A small robot's face is a white LED matrix. It needs a front that looks dark and plain when the matrix is off, and lets the signs through when it is lit. Build rate: 60 robots a year, indoors.

The part lies on the rim of a display case, 76 × 42 mm outside with 4.5 mm corners and a wall of 1.8 mm. A head hoop stands close round the case, 76 mm apart inside, and its front edge is 2.0 mm ahead of the rim. Nothing may stand out beyond the hoop. Peelable tape on the rim holds the window.

The lit field is 58 × 29 mm, centred, and 1.4 mm behind the rim. The only loads are fingers and the odd knock.

Smoked acrylic does both jobs: it hides the unlit matrix and passes its light. At 60 a year a flat piece cut by laser from cast sheet needs no tooling, and the protective film can stay on until assembly.

Sheet of 2 mm would fill the whole step up to the hoop's edge and leave no room for the tape: on tape of 0.2 mm the front would stand out by 0.2 mm, and cast sheet can run some tenths thicker still. So the sheet is 1.5 mm, and must measure no more than 1.8 mm, which with the tape just fills the step. At 1.5 mm the front lies 0.3 mm behind the hoop's edge. The outline is 75.7 × 42 mm with 4.5 mm corners. That leaves 0.15 mm a side inside the hoop, and the rim supports the window all round.

A slot of 11 × 2 mm lies 17 mm below the centre, under the lit field. It is wider than the sheet is thick, so the laser cuts it cleanly.

CAD program (CadQuery, mm):

```python
"""Display window."""

import cadquery as cq

SOFT = 0.5
HEAD_HALF = 40.25
HEAD_H = 61
HEAD_R = 6.5
HOOP_T = 2.25
DISPLAY_LOW = 16.5
WINDOW_T = 1.5  # with its tape it stays within the 2.0 step up to the hoop's edge
DISPLAY_HALF, DISPLAY_TOP, DISPLAY_R = HEAD_HALF - HOOP_T, HEAD_H - HOOP_T - 0.25, HEAD_R - HOOP_T + 0.25
WINDOW_SLOT, WINDOW_SLOT_Y = (11, 2), -17  # wider than the sheet is thick

slot = (
    cq.Workplane("XY", origin=(0, WINDOW_SLOT_Y, 0))
    .rect(*WINDOW_SLOT)
    .extrude(WINDOW_T)
    .edges("|Z")
    .fillet(SOFT)
)

window = (
    cq.Workplane("XY")
    .rect(2 * DISPLAY_HALF - 0.3, DISPLAY_TOP - DISPLAY_LOW)
    .extrude(WINDOW_T)
    .edges("|Z")
    .fillet(DISPLAY_R)
    .cut(slot)
)

result = window
```
